- The part closes one end of a vacuum gauge tube and brings five electrical pins through. 3,000 a year.
- Datum: the tube's end face and axis; depths run inward, angles start away from the port.
- Tube: 304 stainless, 26.2 mm bore, with a seat 27.2 mm across and 1.2 mm deep. The joint is permanent, and no adhesive or rubber may seal it.
- Pins: 1 mm, on a 12 mm circle at 60, 120, 180, 240 and 300°. Each is fused in borosilicate sealing glass, 3 mm across and 3 mm long. The pins must be clocked to the port when the joint is made.
- A round circuit board, 20 mm across and 1 mm thick, lies with its underside 2 mm deep, clear of the glass.
- A sleeve's three legs, on a 22.5 mm circle, lap this part from 3 to 6 mm deep.
- Vacuum inside, atmosphere outside; whole-gauge helium leakage below 1e-8 mbar·l/s; bakes at 85 °C.

The glass decides the metal. Kovar expands nearly as a matched borosilicate such as 7052 does, so the seals are little strained as they cool or during bakes. The header is turned from bar, then drilled for five 3 mm seals, with 3 mm of metal between neighbours.

It is a cup with its rim at the tube's end. The rim is 27.15 mm across and 1.2 mm thick, so it drops into the seat with 0.05 mm of play and lies flush for a TIG weld. The nearest glass is 6 mm closer to the axis. On the way the heat must pass a wall only 0.75 mm thick, between the rim and the ledge.

The floor is 3 mm thick to give the glass its length. Pressure hardly loads it: 0.75 × 0.1 MPa × 9² / 3² = 0.7 MPa for a solid disc.

A ledge 1 mm above the floor carries the circuit board clear of the seals. The 22.5 mm body takes the sleeve's legs. In the empty sixth place a blind hole, 1 mm deep, takes a dowel of the weld fixture and clocks the pins.

The part in CadQuery (millimetres):

```python
"""Header. Its vacuum face is z = 0, the tube's end face is z = 6, and x points away from the port. A cup, whose thin wall keeps the heat of the rim weld from the glass. The trim board lies on its ledge."""

from math import cos, radians, sin
import cadquery as cq

EDGE_BREAK = 0.2
SEAT_DEEP = 1.2
HEADER_D, HEADER_RIM_D, HEADER_L, HEADER_T, HEADER_CUP_D, LEDGE_D = 22.5, 27.15, 6, 3, 21, 18
PIN_CIRCLE = 12
PIN_ANGLES = {n: 60 * n for n in range(1, 6)}  # the empty sixth place is the key
PINS = {n: (PIN_CIRCLE / 2 * cos(radians(a)), PIN_CIRCLE / 2 * sin(radians(a))) for n, a in PIN_ANGLES.items()}
SEAL_D = 3
DOWEL_DEEP = 1
TRIM_GAP = 1

header = (
    cq.Workplane("XY")
    .circle(HEADER_D / 2)
    .extrude(HEADER_L)
    .faces(">Z")
    .workplane()
    .circle(HEADER_RIM_D / 2)
    .extrude(-SEAT_DEEP)
    .faces(">Z")
    .workplane()
    .cboreHole(LEDGE_D, HEADER_CUP_D, HEADER_L - HEADER_T - TRIM_GAP, HEADER_L - HEADER_T)
    .faces("<Z")
    .edges()
    .chamfer(EDGE_BREAK)
    .faces(">Z")
    .workplane()
    .pushPoints(list(PINS.values()))
    .hole(SEAL_D)
    # for the weld fixture's dowel, which clocks the pins to the port
    .faces(">Z")
    .workplane(offset=HEADER_T - HEADER_L)
    .pushPoints([(PIN_CIRCLE / 2, 0)])
    .hole(SEAL_D, DOWEL_DEEP)
)

result = header
```
